This part joins a spring balancer's rod to a pin on a robot's lower arm. The springs pull it with 12 to 26 kN, always in tension, while it swings about 180° on the pin as the arm moves, in three-shift work.

Dimensions in mm, from the pin's axis along the rod. The pin is 40 across and takes two bought bronze bushes, 50 outside and 20 wide, with grease coming out of the pin between them. The rod has a 45 shoulder at 66, an M24 thread from there to 36, and a plain 19 tip that ends at 27. The joint to the rod must not work loose. Along the pin, its 40 journal is 45 long, from a 50 shoulder to the free end. Dust and grease all round. One per robot, at 1,000 robots a year.

A pull that never reverses, with swinging, asks for a plain, stiff eye. It is milled from C45, 44 thick: two 20 mm bushes and a 4 mm gap between them for grease. The bushes carry 26,000 / (40 x 40) = 16 MPa.

Round the 50 bore the eye is 78 across, so each side has 14 x 44 of metal and works at 21 MPa. It narrows to a neck 50 wide that ends at 66, where the rod's shoulder bears.

The neck is tapped M24 from its end into the bore, with a relief 7 deep at the mouth for the rod's thread runout. That leaves about 23 of engaged thread, and the rod's core sees 74 MPa. Tightening against the shoulder preloads the joint. An M6 set screw, 32 from the pin, comes in from one face and presses on the plain tip, so it locks the rod without hurting the thread.

CAD program (OpenSCAD, mm):

```openscad
// Rod eye.

$fn = 180;
eps = 0.01;

LEAD = 1;

ROD_THREAD = 24;
EYE_D = 78;
EYE_W = 44;
EYE_NECK = 66;
NECK_W = 50;
SHOULDER_X = 30;
SHOULDER_R = 40;
PIVOT_BUSH_D = 50;
ROD_TIP_D = 19;
ROD_LOCK = 6;
ROD_LOCK_X = 32;
ROD_THREAD_END = 20;
RELIEF_D = ROD_THREAD + 1;
RELIEF_L = 7;

function arc(centre, r, from, to, steps) =
    [for (i = [0:steps]) let (a = from + (to - from) * i / steps) centre + r * [cos(a), sin(a)]];

module rod_eye_outline() {
    taper = atan2((EYE_D - NECK_W) / 2, EYE_NECK - SHOULDER_X);
    shoulder = [SHOULDER_X - SHOULDER_R * tan(taper / 2), EYE_D / 2 - SHOULDER_R];
    polygon(concat(
        arc([0, 0], EYE_D / 2, 90, 270, $fn / 2),
        arc([shoulder.x, -shoulder.y], SHOULDER_R, -90, -90 + taper, 12),
        [[EYE_NECK, -NECK_W / 2], [EYE_NECK, NECK_W / 2]],
        arc(shoulder, SHOULDER_R, 90 - taper, 90, 12)
    ));
}

// eye, with a lead for the bush at the top
module eye() {
    r = PIVOT_BUSH_D / 2;
    top = EYE_W / 2;
    rotate_extrude()
        polygon([
            [0, -top - 0.5],
            [r, -top - 0.5],
            [r, top - LEAD],
            [r + LEAD + eps, top + eps],
            [0, top + eps]
        ]);
}

// set screw
module set_screw() {
    translate([ROD_LOCK_X, 0, ROD_TIP_D / 2])
        cylinder(d = ROD_LOCK, h = (EYE_W - ROD_TIP_D) / 2 + eps);
}

// rod thread and thread relief
module rod_thread() {
    translate([ROD_THREAD_END, 0, 0])
        rotate([0, 90, 0])
            cylinder(d = ROD_THREAD, h = EYE_NECK - RELIEF_L - ROD_THREAD_END + eps);
    translate([EYE_NECK - RELIEF_L, 0, 0])
        rotate([0, 90, 0])
            cylinder(d = RELIEF_D, h = RELIEF_L + eps);
}

difference() {
    translate([0, 0, -EYE_W / 2])
        linear_extrude(EYE_W)
            rod_eye_outline();
    eye();
    set_screw();
    rod_thread();
}
```
